This is the top of a tabletop case, 5,000 a year. Datum: table z = 0, y rearward, x from mid-width; mm.

- Tray below: 240 x 216 at z = 35 (y -98 to 118, corners 35). Its seam climbs from z = 27.5 in front to 40 behind, between y = -55 and 35, and is level before and after; its lip is 2.5 high, 1.4 inside the skin.
- Case screws, 2.9 tapping, rise from tray towers ending at z = 60, at (±99, -42) and (±92, 92).
- Contents reach z = 56, with loose wires above.
- Controls lie on a 45° plane centred on (0, -55, 78): 26 knobs at ±47.5, a 13.8 x 9 switch at (0, -1.5), a key at (0, -20.5), and a 152 x 64 x 0.4 film round them and over the key.
- Their board lies 14 behind, on six 2.2 screws: (±61, 13), (±61, -24), (±16, -24).
- A front insert, 124 wide and up to z = 48, has ears behind your front wall. Its top edge ends at y = -88; the ears reach 7 past each side, at y -95.25 to -92.85 and z 31 to 38. Hose pull loads each with 15 N; plugging in pushes it back.

The case is seen and handled daily, so I mould it in polished white ABS, 2.5 mm thick with 1° of draft. Its shoulders are rounded by 12 mm.

The control panel is a raised hood, whose roof thickens to 3.4 mm toward the panel. A recess 0.4 mm deep sinks the film flush, with 0.3 mm round it. Only along the film's lower edge does the shoulder rise above the panel's plane, by up to 0.6 mm: there the recess is 1 mm deep, the film lies that much too low, and about 1.5 mm of wall is left under it. The knob holes are 27.6 mm, which leaves 0.8 mm round each knob.

Four bosses hang down to z = 60 and take the case screws. The six board bosses stand square to the sloping panel, so each has a web on its uphill side; without it the core could not draw straight down. Their screw holes lie at 45° to the draw, so they are drilled afterwards in a jig, 1.8 mm wide and 7 deep.

The front wall itself stops the insert's ears when the hose is pulled. Against a push, one rib stands behind each ear, and six ribs stand 0.15 mm behind the insert's top edge.

The model, in CadQuery:

```python
"""Upper shell."""

from math import cos, radians, sin, tan
import cadquery as cq

WIDTH, FRONT, REAR, CORNER = 240, -98, 118, 35
WALL, DRAFT = 2.5, 1
FLOOR, WAIST = 4.5, 35  # underside of the tray; height at which the case is widest
SEAM_FRONT, SEAM_REAR, SEAM_RISE = 27.5, 40, (-55, 35)
LIP_HIGH, LIP_INSET, LIP_PLAY = 2.5, 1.4, 0.2
CROWN_AT, CROWN_R, NOSE_SLOPE = (23, 90), 163, 33  # the shoulders from the side: y and z of their top
SHOULDER_EDGE = 12
PANEL = cq.Plane(origin=(0, -55, 78), xDir=(1, 0, 0), normal=(0, -1, 1))
HOOD_WIDE, HOOD_SPAN, HOOD_CORNER, HOOD_EDGE, HOOD_BLEND = 166, (-50, 40), 13, 3, 4
HOOD_TAIL_Y, HOOD_TAIL_WIDE, HOOD_TAIL_SPAN, HOOD_TAIL_CORNER = 64, 200, (30, 82), 14
OVERLAY, OVERLAY_CORNER, FILM = (152, 64), 8, 0.4
KNOB_X = 47.5
KNOB_HOLE = 27.6
ROCKER_AT = (0, -1.5)
ROCKER_HOLE = (13.8, 9)
KEY_AT, KEY_WINDOW = (0, -20.5), (24, 16)  # the closed film spans this window and works the key under it at about 5 N
INSERT_WIDE = 124
INSERT_TOP = 48
INSERT_DEEP = 10
INSERT_CORNER = 7
INSERT_DRAFT = 3
EAR_BACK = FRONT + WALL + 2.65
BACKING_RIB, BACKING_RIBS, BACKING_PITCH, BACKING_LAP, BACKING_PLAY = (1.3, 7), 6, 20, 2.5, 0.15  # behind the insert's top edge and its ears
PILOT = 2.3
BOSS_D = 6.4
SMALL_PILOT = 1.8
TOWERS, TOWER_TOP = [(-99, -42), (99, -42), (-92, 92), (92, 92)], 60
CONTROL_DEEP = 14
CONTROL_PILOT = 7
CONTROL_HOLES = [(side * x, y) for x, y in ((61, 13), (61, -24), (16, -24)) for side in (-1, 1)]


def rounded(wide, high, corner):
    """A rectangle with rounded corners."""
    return cq.Sketch().rect(wide, high).vertices().fillet(corner)


def outline(inset, z):
    """The case seen from above, at height z."""
    return cq.Workplane("XY", origin=(0, (FRONT + REAR) / 2, z)).placeSketch(
        rounded(WIDTH - 2 * inset, REAR - FRONT - 2 * inset, CORNER - inset)
    )


def rim(faces):
    """The edges round a group of faces."""
    edges = [edge for face in faces for edge in face.Edges()]
    return [edge for edge in edges if sum(edge.isSame(other) for other in edges) == 1]


def hood(inset):
    """The raised console: from the sloping panel back into the top of the case."""
    front = rounded(HOOD_WIDE - 2 * inset, HOOD_SPAN[1] - HOOD_SPAN[0] - 2 * inset, HOOD_CORNER - inset)
    tail = rounded(HOOD_TAIL_WIDE - 2 * inset, HOOD_TAIL_SPAN[1] - HOOD_TAIL_SPAN[0] - 2 * inset, HOOD_TAIL_CORNER - inset)
    tail_plane = cq.Plane.named("XZ", origin=(0, HOOD_TAIL_Y, sum(HOOD_TAIL_SPAN) / 2))
    body = (
        cq.Workplane("XY")
        .placeSketch(
            front.moved(cq.Location(PANEL) * cq.Location((0, sum(HOOD_SPAN) / 2, -inset))),
            tail.moved(cq.Location(tail_plane)),
        )
        .loft(ruled=True)
    )
    if not inset:
        body = body.faces("<Y").edges().fillet(HOOD_EDGE)
    return body


def dome(inset):
    """The upper shell's body, this far inside its skin."""
    radius = CROWN_R - inset

    def crown(angle):
        return (
            CROWN_AT[0] + radius * cos(radians(angle)),
            CROWN_AT[1] - CROWN_R + radius * sin(radians(angle)),
        )

    back, top, brow = crown(45), crown(45 + (45 + NOSE_SLOPE) / 2), crown(90 + NOSE_SLOPE)
    nose = (brow[0] - 50 * cos(radians(NOSE_SLOPE)), brow[1] - 50 * sin(radians(NOSE_SLOPE)))
    side = (
        cq.Workplane("YZ", origin=(-WIDTH, 0, 0))
        .moveTo(*back)
        .threePointArc(top, brow)
        .lineTo(*nose)
        .lineTo(nose[0], 0)
        .lineTo(back[0], 0)
        .close()
        .extrude(2 * WIDTH)
    )
    shoulders = (
        outline(inset - (WAIST - FLOOR) * tan(radians(DRAFT)), FLOOR)
        .extrude(100, taper=DRAFT)
        .intersect(side)
    )
    upper = shoulders.faces().filter(lambda face: face.normalAt().z > 0.3).vals()
    shoulders = shoulders.newObject(rim(upper)).fillet(SHOULDER_EDGE - inset)

    console = hood(inset)
    body = shoulders.union(console)
    if not inset:
        # Blend only the edges where the console meets the shoulders
        old = cq.Compound.makeCompound(shoulders.edges().vals() + console.edges().vals())
        body = (
            body.edges()
            .filter(lambda edge: old.distance(cq.Vertex.makeVertex(*edge.positionAt(0.5).toTuple())) > 0.01)
            .fillet(HOOD_BLEND)
        )
    return body


def below_seam(lift=0.0):
    """All that lies under the seam between the shells, which rises toward the rear."""
    front, rear = (SEAM_RISE[0], SEAM_FRONT + lift), (SEAM_RISE[1], SEAM_REAR + lift)
    return (
        cq.Workplane("YZ", origin=(-WIDTH, 0, 0))
        .moveTo(*front)
        .spline([rear], tangents=[(1, 0), (1, 0)], includeCurrent=True)
        .lineTo(WIDTH, rear[1])
        .lineTo(WIDTH, -100)
        .lineTo(-WIDTH, -100)
        .lineTo(-WIDTH, front[1])
        .close()
        .extrude(2 * WIDTH)
    )


def lip_room(play):
    """The room under the seam, with the tray's lip on it."""
    return (
        outline(LIP_INSET - play, 0)
        .extrude(SEAM_REAR + 10)
        .intersect(below_seam(LIP_HIGH + play))
        .union(below_seam())
    )


def insert_window(play):
    """The notch in the front of the upper shell that the black insert fills."""
    high = INSERT_TOP + 0.9 + play
    window = (
        cq.Sketch()
        .trapezoid(INSERT_WIDE + 5.3 + 2 * play, high, 87)
        .vertices(">Y")
        .fillet(INSERT_CORNER + 0.6 + play)
    )
    return (
        cq.Workplane("XY", origin=(0, high / 2, 0))
        .placeSketch(window)
        .extrude(45, taper=INSERT_DRAFT)
        .rotate((0, 0, 0), (1, 0, 0), 90)
        .translate((0, FRONT + 20, 0))
    )


def panel_holes():
    """The openings for knobs, rocker and key."""
    deep = WALL + 0.5
    holes = (
        cq.Workplane(PANEL)
        .workplane(offset=-deep)
        .pushPoints([(-KNOB_X, 0), (KNOB_X, 0)])
        .circle(KNOB_HOLE / 2)
        .moveTo(*ROCKER_AT)
        .rect(*ROCKER_HOLE)
        .extrude(2 * deep)
    )
    key = (
        cq.Workplane(PANEL)
        .workplane(offset=-deep)
        .placeSketch(rounded(*KEY_WINDOW, 4).moved(cq.Location((*KEY_AT, 0))))  # under the overlay
        .extrude(2 * deep)
    )
    return holes.union(key)


def pilot(x, y, deep):
    """A cored hole for a tapping screw."""
    mouth = PILOT / 2 + 0.05
    return cq.Solid.makeCone(mouth, mouth - deep * tan(radians(0.55)), deep, cq.Vector(x, y, TOWER_TOP))


def backing_rib(x, y, z):
    """A rib that backs the insert, thicker toward its root."""
    grow = 2 * 40 * tan(radians(0.6))
    return (
        cq.Workplane("XY", origin=(x, y, z))
        .rect(*BACKING_RIB)
        .workplane(offset=40)
        .rect(BACKING_RIB[0] + grow, BACKING_RIB[1] + grow)
        .loft(ruled=True)
    )


def roof_over(cavity, x, y):
    """Height of the upper shell's inner face."""
    line = cq.Edge.makeLine(cq.Vector(x, y, 0), cq.Vector(x, y, 200))
    return max(point.Z for point in line.intersect(cavity.val()).Vertices())


def moulded_shell():
    cavity = dome(WALL)
    shell = dome(0).cut(cavity).cut(lip_room(LIP_PLAY)).cut(insert_window(0.15))

    wide, high, corner = OVERLAY[0] + 0.6, OVERLAY[1] + 0.6, OVERLAY_CORNER + 0.3
    flare = 2 * tan(radians(50))
    overlay = (
        cq.Workplane(PANEL)
        .workplane(offset=-FILM)
        .placeSketch(
            rounded(wide, high, corner),
            rounded(wide + 2 * flare, high + 2 * flare, corner + flare).moved(cq.Location((0, 0, 2))),
        )
        .loft(ruled=True)
    )
    shell = shell.cut(overlay)

    # Bosses for the case screws, and ribs that back the insert at its ears and along its top edge
    hanging = cq.Workplane("XY")
    for x, y in TOWERS:
        hanging = hanging.union(
            cq.Workplane(
                obj=cq.Solid.makeCone(BOSS_D / 2, BOSS_D / 2 + 40 * tan(radians(0.6)), 40, cq.Vector(x, y, TOWER_TOP))
            )
        )
    for side in (-1, 1):
        hanging = hanging.union(
            backing_rib(
                side * (INSERT_WIDE / 2 + 4),
                EAR_BACK + 2 * BACKING_PLAY + BACKING_RIB[1] / 2,
                SEAM_FRONT + LIP_HIGH + 1,
            )
        )
    for i in range(BACKING_RIBS):
        hanging = hanging.union(
            backing_rib(
                (i - (BACKING_RIBS - 1) / 2) * BACKING_PITCH,
                FRONT + INSERT_DEEP + BACKING_PLAY + BACKING_RIB[1] / 2,
                INSERT_TOP - BACKING_LAP,
            )
        )
    shell = shell.union(hanging.intersect(dome(WALL / 2)))
    for x, y in TOWERS:
        shell = shell.cut(cq.Workplane(obj=pilot(x, y, roof_over(cavity, x, y) - TOWER_TOP - 1)))

    # Bosses for the control board. Each has a web on its uphill side, so that the core draws straight down
    for x, y in CONTROL_HOLES:
        web = CONTROL_DEEP - 1
        boss = (
            cq.Workplane(PANEL)
            .workplane(offset=-CONTROL_DEEP)
            .moveTo(x, y + 0.2 / 2)
            .slot2D(0.2 + 4.4, 4.4, 90)
            .workplane(offset=CONTROL_DEEP - 1.5)
            .moveTo(x, y + web / 2)
            .slot2D(web + 4.7, 4.7, 90)
            .loft(ruled=True)
        )
        shell = shell.union(boss)
    return shell.cut(panel_holes())


control_pilots = (
    cq.Workplane(PANEL)
    .workplane(offset=-CONTROL_DEEP)
    .pushPoints(CONTROL_HOLES)
    .circle(SMALL_PILOT / 2)
    .extrude(CONTROL_PILOT)
)

result = moulded_shell().cut(control_pilots)
```
